- Holds a coil limb in place in a mould while silicone is poured round it, then stays in the casting for good.
- Datum: the limb's axis. The wrapped limb is 30.1 x 17.5 mm with 1.5 mm edge radii.
- Mould: 38.1 mm deep, with its floor 19.05 below the axis; side walls 15.75 from the axis, facing the limb's broad sides.
- At the fullest place, wires lie on the broad side away from the window: two of 3.2 mm at ±7.5, up to 11.85 from the axis, and two of 2.4 mm at ±3, up to 11.05. On the opposite limb that side is reversed.
- Carries about 3 N. Must stay put while the wires are dressed, and let the rubber flow past.
- 9000 a year.

Whatever stays in the casting should bond to it, so the spacer is cured silicone, die-cut from 3 mm sheet.

The eye is 29.1 x 16.5 mm, 1 mm under the limb each way, so it grips by its own stretch. Round it runs a band of 35.1 x 28.3 mm with R10 corners. Stretched over the limb, the band comes out by 0.5 mm on every side. It then stops 1.1 mm short of the side walls, which lets the rubber past. Only a foot, 8 mm wide, reaches the floor; 3 N on 8 x 3 mm is about 0.13 MPa.

The foot ends 18.55 mm from the eye's middle, and the stretch brings it out to the floor at 19.05. A foot that reached the floor before the stretch would be 0.5 mm too long on the limb: it would lift the limb by up to that much and leave as little as 0.5 mm at the top. With the shorter foot the limb lies on its axis, with 1 mm free at the top.

Four notches fit the wires, with at least 2 mm of band left outside them. They are cut on both sides of the eye, so one shape serves either limb with its foot down.

The model, in CadQuery:

```python
"""Spacer, about the limb's axis, which is Z. The mould's floor lies towards -X."""

import cadquery as cq

HEIGHT = 165
DEPTH = 38.1
WINDOW_H = 102
LIMB_H = (HEIGHT - WINDOW_H) / 2
CORE_W, CORE_T = 19.1, 6.5
TAPE_T = 0.8
WINDING_T = 4.2
WRAP_T = 0.5
WINDING_R = 1  # corners of the room that the turns fill; the coil's own are rounder
COIL_T = TAPE_T + WINDING_T
ON_WRAP = CORE_T / 2 + COIL_T + WRAP_T
LINK_D = 2.4
LINK_PITCH = 6
WIRE_PLAY = 0.1
SPACER_T, SPACER_FOOT, SPACER_GRIP, SPACER_PLAY = 3, 8, 0.5, 1.6
EYE_T = COIL_T + WRAP_T - SPACER_GRIP
EYE = (CORE_W + 2 * EYE_T, CORE_T + 2 * EYE_T, WINDING_R)  # width, height, corner: it grips the four flats of the wrapped limb
SPACER = (EYE[0] + 2 * SPACER_T, LIMB_H - 2 * SPACER_PLAY, 10)
WIRE_D = 3.2
LEAD_PITCH = 15
NOTCHES = [(LEAD_PITCH, WIRE_D), (LINK_PITCH, LINK_D)]  # where leads and links pass the spacers
FOOT_L = DEPTH / 2 - SPACER_GRIP  # from the eye's middle; the stretch over the limb brings it out to the floor

foot = cq.Workplane(origin=(-FOOT_L / 2, 0, 0)).box(FOOT_L, SPACER_FOOT, SPACER_T)
eye = cq.Workplane().box(EYE[0], EYE[1], SPACER_T).edges("|Z").fillet(EYE[2])

spacer = (
    cq.Workplane()
    .box(SPACER[0], SPACER[1], SPACER_T)
    .edges("|Z")
    .fillet(SPACER[2])
    .union(foot)
    .cut(eye)
)
for pitch, width in NOTCHES:
    notches = (
        cq.Workplane()
        .rarray(pitch, 2 * (ON_WRAP - WIRE_PLAY), 2, 2)  # on both sides, so that it fits either limb
        .box(width, 2 * width, SPACER_T)
        .edges("|Z")
        .fillet(width / 4)
    )
    spacer = spacer.cut(notches)

result = spacer
```
